This cover closes the gear end of a micro servo and hangs it on a bracket by two M2 screws at x ±13.9. From the middle of the servo's bottom face (x along, z up, mm), the 22.8 x 12.2 case below ends at z 15.9, level with the bracket; its 0.6 high lips reach x ±10.35 and y ±5.05. Wheels up to 9.84 across turn about x -0.7, to z 20.8, and x 5.3, to z 24.0. The motor's 2.38 pinion turns at x -6.3, its shaft reaching z 18.2. The output at x 5.3 has a 4.8 journal, a 6.0 collar up to z 24.2, and a lug 2.6 wide at radius 3.55 to 4.7, z 24.0 to 25.5. The lug must stop 95 degrees either side of +x, under 0.22 N m. A 1.18 pin at x -0.7 ends at z 25.7, its gear at z 24.1. An arm sweeps above z 27.2. Four 1.0 thread-forming screws on a 20.3 x 9.3 grid reach z 20.7. We build 500,000 a year.

Width is the tight dimension: 9.84 mm wheels inside a 12.2 mm case. I mould the cover in ABS with 1.0 mm walls and thin them to 0.9 mm beside the wheels, which gives a 10.4 mm chamber. Everything draws along the shafts.

A 12 mm turret covers the output gear, with a 6.2 mm lobe over the pin. Its roof carries a 4.9 mm bearing bore, 2.4 mm long, that starts 0.1 mm above the collar and takes a pull on the arm.

Two ribs, 1.6 mm thick, stop the lug. At 0.22 N m the force is 220 / 4.0 = 55 N on 1.3 x 1.4 mm, or 30 MPa, which ABS stands now and then but not as routine.

The screws form threads in 0.8 mm holes that run 0.7 mm past their tips. The tabs are 2.2 mm thick, slotted to the tip, and pocketed 1.1 mm deep from below, with a ring left round each hole to bear on the bracket.

The model, in FreeCAD:

```python
"""Top cover."""

import math
import FreeCAD as App
import Part
from FreeCAD import Vector

LENGTH, WIDTH, CORNER_R = 22.8, 12.2, 0.6
WALL = 1.2
COVER_WALL = 1.0
TURRET_WALL = 0.9
DRAFT = 0.5
DECK = 15.9  # middle case to top cover, and the tabs' underside
SHOULDER = 22.5
TURRET_TOP = 26.7
TURRET_D, LOBE_D = 12.0, 6.2
EDGE_R = 0.3
INNER_R = 0.25
LEAD_IN = 0.15
END_FLOAT = 0.1  # endwise play over each stack of gears
SLACK = 0.2  # endwise room for what the case parts trap between them, so that the seams always close
RUN = 0.01  # play a side between the pin and the gears' reamed bores
ROOF = TURRET_TOP - COVER_WALL
TABS_L, TAB_T, TAB_CORNER_R = 32.3, 2.2, 0.9
TAB_HOLE_PITCH, TAB_HOLE_D, TAB_SLOT_W, TAB_RING_D = 27.8, 2.1, 1.2, 3.8
TAB_RIM, TAB_POCKET_DEPTH = 0.9, 1.1
EJECTOR_D, EJECTOR_Y, EJECTOR_H = 1.5, 3.5, 0.1
SCREW_GRID = (20.3, 9.3)
SCREW_L = 20
TIP_ROOM = 0.7
SCREW_HEAD_H = 0.7
CLEARANCE_D = 1.1
PILOT_D = 0.8
BOSS_D = 3.3
PILOT_END = SCREW_HEAD_H + SCREW_L + TIP_ROOM
STAGES = [
    dict(module=0.2, pinion=9, wheel=47, face=1.0),
    dict(module=0.25, pinion=10, wheel=38, face=1.3),
    dict(module=0.3, pinion=8, wheel=32, face=1.7),
    dict(module=0.4, pinion=7, wheel=23, face=2.9),  # flanks: 770 MPa at the rated torque, 1330 at stall
]
GEAR_GAP = 0.3  # between wheels that pass over each other
OUTPUT_X = 5.3
PIN_X = OUTPUT_X - STAGES[3]["module"] * (STAGES[3]["pinion"] + STAGES[3]["wheel"]) / 2
OUTPUT_Z = DECK + GEAR_GAP + sum(s["face"] + GEAR_GAP for s in STAGES[:3])
GEAR_TOP = OUTPUT_Z + STAGES[3]["face"] + END_FLOAT
GEAR_ROOM_D = 10.4
GEAR_BORE = {1: 1.2, 2: 1.3, 3: 1.2}
PIN_D = GEAR_BORE[1] - 2 * RUN
PIN_L, PIN_Z, PIN_BOSS_D = 12, 13.7, 3.0
CRADLE_T = 1.2
BEARING_BORE = 4.9
BEARING_BOSS_D = 6.8
COLLAR_D, COLLAR_H = 6.0, 0.2
BEARING_Z = OUTPUT_Z + STAGES[3]["face"] + COLLAR_H + END_FLOAT
TRAVEL, OVERTRAVEL = 90, 5
LUG_W = 2.6
STOP_RIB_T, STOP_GAP = 1.6, 0.2
ORIGIN = Vector(0, 0, 0)
UP = Vector(0, 0, 1)


def lean(height, draft=DRAFT):
    """What a drafted wall gives way over that height."""
    return abs(height) * math.tan(math.radians(draft))


def post(x, y, radius, z, height, draft=DRAFT, seam=180):
    """A drafted round from z, upward or (with a negative height) downward."""
    cone = Part.makeCone(radius, radius - lean(height, draft), abs(height),
                         Vector(x, y, z), Vector(0, 0, math.copysign(1, height)))
    cone.rotate(Vector(x, y, z), UP, seam)
    return cone


def slab(x1, x2, y1, y2, z, height, draft=DRAFT):
    """A drafted block from z, upward or (with a negative height) downward."""
    wires = []
    for level, d in ((z, 0), (z + height, lean(height, draft))):
        a = Vector(x1 + d, y1 + d, level)
        b = Vector(x2 - d, y1 + d, level)
        c = Vector(x2 - d, y2 - d, level)
        e = Vector(x1 + d, y2 - d, level)
        wires.append(Part.makePolygon([a, b, c, e, a]))
    return Part.makeLoft(wires, True, True)


def rounded_slab(length, width, radius, z, height, draft=DRAFT):
    """A drafted block with round corners, centred on the z axis."""
    x, y = length / 2 - radius, width / 2 - radius
    wires = []
    for level, r in ((z, radius), (z + height, radius - lean(height, draft))):
        arcs = [
            Part.makeCircle(r, Vector(cx, cy, level), UP, start, start + 90)
            for cx, cy, start in ((x, y, 0), (-x, y, 90), (-x, -y, 180), (x, -y, 270))
        ]
        edges = []
        for k in range(4):
            edges.append(arcs[k])
            edges.append(Part.makeLine(arcs[k].Vertexes[-1].Point, arcs[(k + 1) % 4].Vertexes[0].Point))
        wires.append(Part.Wire(edges))
    return Part.makeLoft(wires, True, True)


def round_top(shape, z, radius):
    """Fillet the edges that lie at that height."""
    edges = [e for e in shape.Edges if all(abs(v.Z - z) < 1e-4 for v in e.Vertexes)]
    return shape.makeFillet(radius, edges)


def both_ends(shape):
    return [shape, shape.rotated(ORIGIN, UP, 180)]


def countersunk(x, y, z, radius, sink_radius, depth, angle):
    """A hole upward from z, countersunk at its mouth."""
    hole = Part.makeCylinder(radius, depth, Vector(x, y, z))
    sink = Part.makeCone(sink_radius, 0, sink_radius / math.tan(math.radians(angle / 2)), Vector(x, y, z))
    return hole.fuse(sink)


def case_room(wall, z, height):
    """The inside of the case, between four screw bosses."""
    x, y = LENGTH / 2 - wall, WIDTH / 2 - wall
    bosses = [
        post(sx * SCREW_GRID[0] / 2, sy * SCREW_GRID[1] / 2, BOSS_D / 2, z, height, -DRAFT, seam)
        for sx, seam in ((-1, 180), (1, 0))
        for sy in (-1, 1)
    ]
    return slab(-x, x, -y, y, z, height).cut(bosses)


def turret(inset, z, height):
    """Round over the output gear, with a lobe over the gear pin."""
    wires = []
    for level, d in ((z, inset), (z + height, inset + lean(height))):
        r = LOBE_D / 2 - d
        arc = Part.makeCircle(r, Vector(PIN_X, 0, level), UP, 90, 270)
        sides = Part.makePolygon([
            Vector(PIN_X, -r, level),
            Vector(OUTPUT_X, -r, level),
            Vector(OUTPUT_X, r, level),
            Vector(PIN_X, r, level),
        ])
        wires.append(Part.Wire([arc] + sides.Edges))
    lobe = Part.makeLoft(wires, True, True)
    return post(OUTPUT_X, 0, TURRET_D / 2 - inset, z, height).fuse(lobe).removeSplitter()


ceiling = SHOULDER - WALL
pocket_l = (TABS_L - LENGTH) / 2 - TAB_RIM
cover = rounded_slab(LENGTH, WIDTH, CORNER_R, DECK, SHOULDER - DECK)
cover = round_top(cover, SHOULDER, EDGE_R)

# Turret
dome = round_top(turret(0, ceiling, TURRET_TOP - ceiling), TURRET_TOP, EDGE_R)
cover = cover.fuse(dome).removeSplitter()

# Slotted tabs, pocketed from below round the screw's ring
cover = cover.fuse(rounded_slab(TABS_L, WIDTH, TAB_CORNER_R, DECK, TAB_T)).removeSplitter()
hole_x = TAB_HOLE_PITCH / 2
slot_end = TABS_L - hole_x
pocket_x = (LENGTH + pocket_l) / 2
pocket = rounded_slab(pocket_l, WIDTH - 2 * TAB_RIM, EDGE_R, DECK, TAB_POCKET_DEPTH, 4 * DRAFT)
pocket.translate(Vector(pocket_x, 0, 0))
ring = post(hole_x, 0, TAB_RING_D / 2, DECK, TAB_POCKET_DEPTH, -4 * DRAFT, 0)
rim_y = TAB_SLOT_W / 2 + TAB_RIM
slot_rim = slab(hole_x, slot_end, -rim_y, rim_y, DECK, TAB_POCKET_DEPTH, -4 * DRAFT)
pocket = pocket.cut(ring).cut(slot_rim)
for y in (-EJECTOR_Y, EJECTOR_Y):
    ejector = Part.makeCylinder(EJECTOR_D / 2, EJECTOR_H, Vector(pocket_x, y, DECK + TAB_POCKET_DEPTH - EJECTOR_H))
    pocket = pocket.cut(ejector)
cover = cover.cut(both_ends(pocket))
slot = post(hole_x, 0, TAB_HOLE_D / 2 + lean(TAB_T), DECK + TAB_T, -TAB_T).fuse(
    slab(hole_x, slot_end, -TAB_SLOT_W / 2, TAB_SLOT_W / 2, DECK + TAB_T, -TAB_T)
).removeSplitter()
cover = cover.cut(both_ends(slot))

# Gear chamber, eased beside the wheels
chamber = case_room(COVER_WALL, DECK, ceiling - DECK)
for x in (PIN_X, OUTPUT_X):
    chamber = chamber.fuse(post(x, 0, GEAR_ROOM_D / 2, DECK, ceiling - DECK))
chamber = round_top(chamber.removeSplitter(), ceiling, INNER_R)
cover = cover.cut(chamber)
turret_room = turret(TURRET_WALL - lean(WALL), ceiling - WALL, ROOF - ceiling + WALL)
cover = cover.cut(round_top(turret_room, ROOF, INNER_R))

# Output bearing, stop ribs and the gear pin's upper seat
cover = cover.fuse(post(OUTPUT_X, 0, BEARING_BOSS_D / 2, ROOF, BEARING_Z - ROOF))
rib_h = ROOF - OUTPUT_Z - STAGES[3]["face"] - STOP_GAP
for side in (-1, 1):
    rib_y = side * (LUG_W + STOP_RIB_T) / 2
    rib = slab(STOP_RIB_T, STOP_RIB_T + TURRET_D, rib_y - STOP_RIB_T / 2, rib_y + STOP_RIB_T / 2, ROOF, -rib_h)
    rib.rotate(ORIGIN, UP, side * (TRAVEL + OVERTRAVEL))
    rib.translate(Vector(OUTPUT_X, 0, 0))
    rib = rib.common(post(OUTPUT_X, 0, (TURRET_D - COVER_WALL) / 2, ROOF, -rib_h))
    rib = rib.cut(post(OUTPUT_X, 0, COLLAR_D / 2 + END_FLOAT, ROOF, -rib_h, -DRAFT))
    cover = cover.fuse(rib)
seat_h = ROOF - GEAR_TOP - END_FLOAT
cradle_y = (LOBE_D - COVER_WALL) / 2
seat = post(PIN_X, 0, PIN_BOSS_D / 2, ROOF, -seat_h, DRAFT, 90).fuse(
    slab(PIN_X - CRADLE_T / 2, PIN_X + CRADLE_T / 2, -cradle_y, cradle_y, ROOF, -seat_h)
).removeSplitter()
cover = cover.fuse(seat).removeSplitter()
cover = cover.cut(countersunk(OUTPUT_X, 0, BEARING_Z, BEARING_BORE / 2, BEARING_BORE / 2 + LEAD_IN,
                              TURRET_TOP - BEARING_Z, 90))
cover = cover.cut(countersunk(PIN_X, 0, GEAR_TOP + END_FLOAT, PIN_D / 2, PIN_D / 2 + LEAD_IN,
                              PIN_Z + PIN_L + SLACK - GEAR_TOP - END_FLOAT, 90))

for x in (-SCREW_GRID[0] / 2, SCREW_GRID[0] / 2):
    for y in (-SCREW_GRID[1] / 2, SCREW_GRID[1] / 2):
        cover = cover.cut(countersunk(x, y, DECK, PILOT_D / 2, CLEARANCE_D / 2, PILOT_END - DECK, 60))

result = cover.removeSplitter()
Part.show(result)
```
